- The outer layer of an exoskeleton's hip belt; the rest of the belt is built up on it.
- Datum: the belt's mid-height on the centre of the back.
- It lies on the flat front faces of two frame rails, 95 mm either side. Each rail has M4 threads 25 mm below and 48 mm above the datum, for screws with 12 mm washers.
- Each rail also carries two M6 button heads, 10.5 mm across, 17 and 34 mm above the datum. They must not hold the belt off the rail.
- The wearer's hips: about 350 mm across, flat behind, rounded at the corners.
- 38 mm webbing is sewn on at each front corner, centred 10 mm below the datum, and closes in front.
- Load: the frame and the wearer's back push or pull on each other with about 160 N.
- Rain, mud, sweat.
- 100 a year.

One piece of 1.5 mm fabric, cut flat, goes from wing to wing, so the pull from the buckle reaches the frame without a seam in the shell.

It is 116 mm wide. That covers the upper screws, 48 mm above the middle, with 10 mm of cloth beyond their centres, and spreads 160 N over the back. Four 4.5 mm holes take the M4 screws. A pull comes in along the webbing, 10 mm below the middle, so each lower screw takes about 64 N and each upper one 16 N. Four more of 11.5 mm let the 10.5 mm button heads through, so the cloth lies flat on the rails.

Laid on the wearer, it has a 210 mm flat across the back, so both rails meet a straight part. Then come corners of 70 mm radius, and front corners of 91 mm that turn the wings in by 37 degrees toward the buckle. The wings run 60 mm past that corner, which gives the webbing a base to lie on. Their ends are rounded to 52 mm, nearly a half circle, so no corner digs into the groin when the leg lifts.

The model, in FreeCAD:

```python
"""Belt shell. The wearer faces -x, and z is up. The origin is at the belt's mid-height, 114 mm ahead of the datum on its back."""

import math
import FreeCAD as App
import Part
from FreeCAD import Vector

SIDES = (-1, 1)
CLEAR = {3: 3.4, 4: 4.5, 5: 5.5, 6: 6.6}
RAIL_Y = 95
RAIL_T = 8
RAIL_X = 118
BEAM_Z = 982
BEAM_BOLTS = (15, 32)  # the rails' M6 heads, above BEAM_Z
SHELL_T = 1.5
BELT_Z = 980
BELT_W = 116
BELT_HALF = 175
BELT_WING = 60
BELT_TOE = 37
BELT_SCREWS = (955, 1028)


def on(arc, heading, run=0):
    """Where a line with that heading touches an arc, or so far beyond."""
    x, y, r = arc
    a = math.radians(heading)
    return Vector(x + r * math.sin(a) + run * math.cos(a), y - r * math.cos(a) + run * math.sin(a), -BELT_W / 2)


def wider(arc, by):
    return arc[0], arc[1], arc[2] + by


BELT_BACK = RAIL_X - RAIL_T / 2
BELT_REAR, BELT_FRONT = (BELT_BACK - 70, 70 - BELT_HALF, 70), (0, 91 - BELT_HALF, 91)  # the left corners, outside


def left_points(depth):
    """The left half of the belt's outline at a depth below its outside, from the toe to the back."""
    front, rear = wider(BELT_FRONT, -depth), wider(BELT_REAR, -depth)
    return [
        on(front, -BELT_TOE, -BELT_WING),
        on(front, -BELT_TOE),
        on(front, -BELT_TOE / 2),
        on(front, 0),
        on(rear, 0),
        on(rear, 45),
        on(rear, 90),
    ]


# The edge view of the strap
outside, inside = left_points(0), left_points(SHELL_T)
edges = []
for points in (outside, inside):
    for s in SIDES:
        p = [Vector(v.x, -s * v.y, v.z) for v in points]
        edges += [
            Part.LineSegment(p[0], p[1]).toShape(),
            Part.Arc(p[1], p[2], p[3]).toShape(),
            Part.LineSegment(p[3], p[4]).toShape(),
            Part.Arc(p[4], p[5], p[6]).toShape(),
        ]
    back = points[-1]
    edges.append(Part.LineSegment(back, Vector(back.x, -back.y, back.z)).toShape())
for s in SIDES:
    a, b = (Vector(v.x, -s * v.y, v.z) for v in (outside[0], inside[0]))
    edges.append(Part.LineSegment(a, b).toShape())

profile = Part.Face(Part.Wire(Part.sortEdges(edges)[0]))
part = profile.extrude(Vector(0, 0, BELT_W))

# The corners of both ends: the only edges as short as the shell is thick
corners = [e for e in part.Edges if abs(e.Length - SHELL_T) < 1e-4]
part = part.makeFillet(52, corners)

holes = [(BEAM_Z + z, 11.5) for z in BEAM_BOLTS] + [(z, CLEAR[4]) for z in BELT_SCREWS]
part = part.cut([
    Part.makeCylinder(d / 2, SHELL_T + 2, Vector(BELT_BACK - SHELL_T - 1, s * RAIL_Y, z - BELT_Z), Vector(1, 0, 0))
    for s in SIDES
    for z, d in holes
])

result = part
Part.show(result)
```
